An M8 thumb screw draws back a tailstock's sprung quill through a rocker, which swings on a vertical 12 mm pin in a bronze bush, 14 mm outside and 15 mm long. From the pin, the quill's axis lies 49.3 mm to the front; its pocket is 10 mm high, has its floor 43.8 mm from the pin, and its left wall must be pushed from 4.8 mm right to 10.2 mm left against up to 120 N, while the screw bears on a hard 20 mm button 26 mm behind the pin and 34.5 mm to the left. The rocker enters from behind through a window 42 mm wide, from 3.1 mm below to 12.1 mm above the quill's axis, then a slot 10 mm high at axis level; pushing it by hand must also work, in abrasive dust, and we build 150 a year.

The screw pushes to the rear, beside the pin, while the quill must move to the left, so I use a lever with three limbs: a nose in the quill's pocket, a side arm for the screw and a tail for the hand.

The nose is round, 10 mm across and 40.5 mm from the pin, so it meets the pocket's wall on its curve at every angle. Its tip is cut off at 43 mm; a full circle would strike the pocket's floor. It is 6 mm thick, with 2 mm free above and below in the slot. The stem is 15 mm thick, like the bush, and 18 mm wide.

The arm starts 37 mm behind the pin and clears the button by about 1 mm with the quill forward. At full draw the levers are 40 and 27 mm, so the screw pushes with 178 N. The 70 mm tail needs 120 × 40 / 70 = 69 N.

Bending in the tapered neck peaks at 120 × 11.7 / (6 × 10² / 6) = 14 MPa, so C45 flat bar is ample. It is milled, the nose induction hardened and the eye honed.

The part in CadQuery (millimetres):

```python
"""Rocker."""

import cadquery as cq

STEM_W, TAIL_L, ARM_L, ARM_FRONT, ARM_REAR = 18, 70, 41, 37, 55
ROCKER_FILLET = 3  # the cutter's radius in the inside corners
ROCKER_T, NOSE_T, NOSE_D, NOSE_ARM, NOSE_TIP, NECK_W = 15, 6, 10, 40.5, 2.5, 5
BUSH_D = 14
ROCKER_STEP = -10
ROCKER_Z = (ROCKER_T - NOSE_T) / 2
THUMB_X = -31.5
THUMB_D = 8

half = STEM_W / 2
bottom = -NOSE_T / 2

rocker = (
    cq.Workplane("XY", origin=(0, 0, bottom))
    .polyline([
        (NECK_W / 2, -NOSE_ARM), (half, ROCKER_STEP), (half, TAIL_L), (-half, TAIL_L), (-half, ARM_REAR),
        (-ARM_L, ARM_REAR), (-ARM_L, ARM_FRONT), (-half, ARM_FRONT), (-half, ROCKER_STEP),
        (-NECK_W / 2, -NOSE_ARM),
    ])
    .close()
    .extrude(ROCKER_T)
)
nose = cq.Workplane("XY", origin=(0, -NOSE_ARM, bottom)).circle(NOSE_D / 2).extrude(ROCKER_T)
tip = cq.Workplane("XY", origin=(0, -NOSE_ARM - NOSE_D, bottom)).box(
    STEM_W, NOSE_D - NOSE_TIP, ROCKER_T, centered=(True, False, False)
)
rocker = rocker.union(nose).cut(tip)

neck = [(side * NECK_W / 2, NOSE_D / 2 - NOSE_ARM) for side in (-1, 1)]
corners = [
    rocker.edges("|Z").edges(cq.selectors.NearestToPointSelector((x, y, ROCKER_Z))).val()
    for x, y in [(-half, ARM_REAR), (-half, ARM_FRONT), *neck]
]
rocker = rocker.newObject(corners).fillet(ROCKER_FILLET)

step = cq.Workplane("XY", origin=(0, -NOSE_ARM - NOSE_D, NOSE_T / 2)).box(
    2 * STEM_W, NOSE_ARM + NOSE_D + ROCKER_STEP, ROCKER_T, centered=(True, False, False)
)
bush = cq.Workplane("XY", origin=(0, 0, bottom)).circle(BUSH_D / 2).extrude(ROCKER_T)
thumb = (
    cq.Workplane("XZ", origin=(THUMB_X, ARM_REAR, ROCKER_Z))
    .circle(THUMB_D / 2)
    .extrude(ARM_REAR - ARM_FRONT)
)

result = rocker.cut(step).cut(bush).cut(thumb)
```
